A reel's T-grip is rubber moulded round a metal core, and its two wings would fold under a hard pull. Design the stiffener inside them.

The core's outer end has a step 12.04 mm in diameter and 5 mm long, which the stiffener sits on without turning; the core's body below the step is 12.5 mm across. The core turns freely on an 8 mm spindle, and only the hand keeps the grip from turning. From that axis the rubber reaches about 29 mm one way and 40 mm the other, and is some 20 mm thick. The stiffener must be buried in it, with nothing hard near the fingers. At worst the whole hand force of 148 N, square to the core and to the wings, acts on the end of the longer wing.

It must stand the heat and pressure of moulding. One goes in each grip, 1,500 a year.

5 mm 5052-H32 aluminium sheet matches the step's length, so the piece is a laser-cut flat with no forming, tumbled to take off the edges that would cut the rubber. A laser holds the bore only to about 0.1 mm, more than the whole 0.04 mm of the press fit, so the bore is cut 0.3 mm small and reamed to 12 H7 after tumbling.

A ring 16 mm across has a 12 mm bore, which presses onto the 12.04 mm step and rests on the core's shoulder. From it a bar 6 mm wide runs 26 mm to one side and 38 mm to the other, with round ends, so a little rubber still covers each tip. Across its width the rubber is about 7 mm thick on either side.

With 148 N on the tip of the long arm, the bending at the ring's edge is 148 × 30 = 4,440 N mm. The 5 × 6 mm section has a modulus of 30 mm³, so the stress is about 148 MPa, below the sheet's yield. Radii of 4 mm blend bar and ring. As the core turns freely, the press fit only has to drag it round against the friction on its spindle: at a coefficient of 0.2, about 148 × 0.2 × 4 = 120 N mm.

CAD program (OpenSCAD, mm):

```openscad
// Grip bar, on the core's axis: the core's outer end is at z = -88, its shoulder at z = -83.

$fn = 96;

CORE_END_Z = -88;
T_BAR_ENDS = [-38, 26];
T_BAR_W = 6;
T_BAR_T = 5;
T_BAR_HUB_D = 16;
T_BAR_BORE = 12;
T_BAR_FILLET = 4;

module bar() {
    hull()
        for (y = [T_BAR_ENDS[0] + T_BAR_W / 2, T_BAR_ENDS[1] - T_BAR_W / 2])
            translate([0, y])
                circle(d = T_BAR_W);
}

translate([0, 0, CORE_END_Z])
    linear_extrude(T_BAR_T)
        difference() {
            offset(r = -T_BAR_FILLET)
                offset(delta = T_BAR_FILLET)
                    union() {
                        circle(d = T_BAR_HUB_D);
                        bar();
                    }
            circle(d = T_BAR_BORE);
        }
```
